The operator of a glass lifter reads and works it on this cover, which closes the front and the far side of a 300 mm wide sheet tray. With x to the left from the centre, y away from the frame and z from the tray's back, the tray ends at y 178.5 and z 113.5, with its corner cut off at 45 degrees, and has M4 nuts at x ±139.5, y 18 and 137 in front, and at x ±116, z 10.5 on the far side. The front takes a display with a 92 × 45 mm cut-out (36,52), a 19 × 12.7 mm rocker switch (−78,50), 22 mm buttons at x −80, 0 and 80 and a 16 mm lamp at x 46, all four at y 121. Gloved hands press it and loads knock it; 150 a year, opened for service.

The tray already has side walls, so the cover can be a single folded strip: front, bevel and far side. Two 45-degree bends make it, with no corners to weld. The 25 mm bevel follows the tray and takes off the corner that would be knocked first.

It is 1.5 mm DC01, laser-cut and folded. The sheet suits snap-in panel parts, and the laser gives all the openings in one pass. The rocker's is 19.4 × 13.1 mm, which leaves room for the powder coat, and the round holes are 0.3 mm over their parts. Buttons stand 80 mm apart, enough for a glove.

Six 5 mm holes take M4 screws, four in front and two on the far side. Their play absorbs the tolerance of both folded pieces. The long edges are broken by 0.3 mm, since hands meet them when the cover is lifted off. Holes stay square, so that the catches grip.

The model, in CadQuery:

```python
"""Control cover."""

import math

import cadquery as cq

EDGE_BREAK, BREAK_RUN = 0.3, 50  # on cut edges of pieces that are too large to tumble, and the shortest run of sheet that takes it
BIG_BOX = (300, 180, 25)
BOX_H = 115
SHEET = 1.5
SHEET_BEND = 1.5
BOX_FLANGE = 17
BOX_SCREW_IN = 10.5
BOX_SCREW_END = 18
BOX_SCREW_HOLE = 5
DISPLAY_AT = (36, 52)
DISPLAY_HOLE = (92, 45)
ROCKER_AT = (-78, 50)
ROCKER_HOLE = (19.4, 13.1)
BUTTON_Y, BUTTON_PITCH, BUTTON_D, LAMP_X, LAMP_D = 121, 80, 22, 46, 16  # IEC 60947-5-1 22.3 holes


def folded_block(box, inset, radius):
    """The full block under the bent sheet, its back, bevel and top moved in by inset."""
    width, reach, bevel = box
    miter = inset * math.tan(math.radians(22.5))
    return (
        cq.Workplane("YZ")
        .polyline([
            (0, 0),
            (reach - inset, 0),
            (reach - inset, BOX_H - bevel - miter),
            (reach - bevel - miter, BOX_H - inset),
            (0, BOX_H - inset),
        ])
        .close()
        .extrude(width / 2, both=True)
        .edges("|X")
        .filter(lambda edge: edge.Center().y > 1 and edge.Center().z > 1)
        .fillet(radius)
    )


def front_screws(box):
    width, reach, bevel = box
    return [(side * (width / 2 - BOX_SCREW_IN), y) for side in (-1, 1) for y in (BOX_SCREW_END, reach - bevel - BOX_SCREW_END)]


def lip_screws(box):
    return [(side * (box[0] / 2 - 2 * BOX_FLANGE), BOX_SCREW_IN) for side in (-1, 1)]


def round_holes(plane, centres, diameter):
    return cq.Workplane(plane).pushPoints(centres).circle(diameter / 2)


def cover(box):
    top = cq.Plane.named("XY", origin=(0, 0, BOX_H))
    back = cq.Plane.named("XZ", origin=(0, box[1], 0))
    return (
        folded_block(box, 0, SHEET_BEND + SHEET)
        .cut(folded_block(box, SHEET, SHEET_BEND))
        .cut(round_holes(top, front_screws(box), BOX_SCREW_HOLE).extrude(-SHEET))
        .cut(round_holes(back, lip_screws(box), BOX_SCREW_HOLE).extrude(SHEET))
    )


BUTTONS = [(BUTTON_PITCH * k, BUTTON_Y) for k in (1, 0, -1)]  # release, suction, confirm


def control_cover_blank():
    top = cq.Plane.named("XY", origin=(0, 0, BOX_H))
    return (
        cover(BIG_BOX)
        .cut(cq.Workplane(top).pushPoints([DISPLAY_AT]).rect(*DISPLAY_HOLE).extrude(-SHEET))
        .cut(cq.Workplane(top).pushPoints([ROCKER_AT]).rect(*ROCKER_HOLE).extrude(-SHEET))
        .cut(round_holes(top, BUTTONS, BUTTON_D + 0.3).extrude(-SHEET))
        .cut(round_holes(top, [(LAMP_X, BUTTON_Y)], LAMP_D + 0.3).extrude(-SHEET))
    )


blank = control_cover_blank()

# the long edges run on through the bends
result = (
    blank.faces("<Y or <Z or |X")
    .edges()
    .filter(lambda edge: edge.Length() > BREAK_RUN)
    .chamfer(EDGE_BREAK)
)
```
